The mains rocker switch of a laboratory heater sits in a sloping panel that gets splashed and wiped with 70% ethanol. It needs a cover that keeps liquid out and lets the user see and work the green, lit rocker.

Measure from the panel's surface under the switch. The switch snaps into a cut-out of 22 x 19.4 mm. Its rim is 24 x 21 mm and 2 mm thick, and once snapped in it stands 0.5 mm off the panel. The rocker's raised edge is 6.6 mm above the panel and sinks 2.6 mm when pressed; the other edge rises as much.

The switch takes about 3 N, and the cover should add well under 1 N. A printed film surrounds it with an opening of 29.6 x 26.1 mm. One per instrument, 1,500 a year.

The cover has to flex at every press, seal, and stay clear, so I mould it in clear silicone.

The switch itself can hold it. A lip reaches 0.8 to 1 mm inward under the switch's rim. It is 0.6 mm thick, and the snapped-in switch leaves it 0.5 mm, so it is squeezed by a sixth and seals without adhesive.

Outside, a flange of 29 x 25.5 mm lies on the panel and fills the film's opening to within 0.3 mm a side.

The hollow's roof is 7.7 mm above the panel. The rocker's raised edge comes to 6.6 mm, so the boot does not rest on it and cannot hold it down. The roof is 0.8 mm thick, where the finger has to dent it; the sides are about 1.2 mm and keep the dome's shape. I expect it to add 0.3 to 0.7 N, to be tested. The sides slope at about 12°.

The part in build123d (millimetres):

```python
"""Switch boot."""

from build123d import *

CUT = Mode.SUBTRACT
CLEAR = 3.4
SWITCH_CUT = (22, 19.4)
SWITCH_RIM = (24, 21, 2)
BOOT_LIP = 0.5
BOOT = (SWITCH_RIM[0] + 5, SWITCH_RIM[1] + 4.5)


def slab(x, y, z, corner, holes=(), d=CLEAR, taper=0):
    """A plate on z = 0 with round corners and holes."""
    with BuildPart() as part:
        with BuildSketch():
            RectangleRounded(x, y, corner)
            for at in holes:
                with Locations(at):
                    Circle(d / 2, mode=CUT)
        extrude(amount=z, taper=taper)
    return part.part


def boot_hollow():
    x, y, rim = SWITCH_RIM
    with BuildPart() as hollow:
        add(slab(*SWITCH_CUT, 3, 0.5))
        with Locations((0, 0, BOOT_LIP + 0.1)):  # drawn free: the switch's rim squeezes the lip by a sixth
            add(slab(x, y, rim - 0.1, 1))
        with Locations((0, 0, BOOT_LIP + rim)):
            add(slab(x - 0.6, y - 0.6, 5.2, 1.7, taper=11))
        fillet(hollow.edges().group_by(Axis.Z)[-1], 0.5)
    return hollow.part


x, y = SWITCH_RIM[:2]
with BuildPart() as boot:
    with Locations((0, 0, 1.4)):
        add(slab(x + 2.4, y + 2.4, 7.1, 3, taper=12))
    fillet(boot.edges().group_by(Axis.Z)[-1], 1.2)
    add(slab(*BOOT, 1.4, 2.5))
    add(boot_hollow(), mode=CUT)

result = boot.part
```
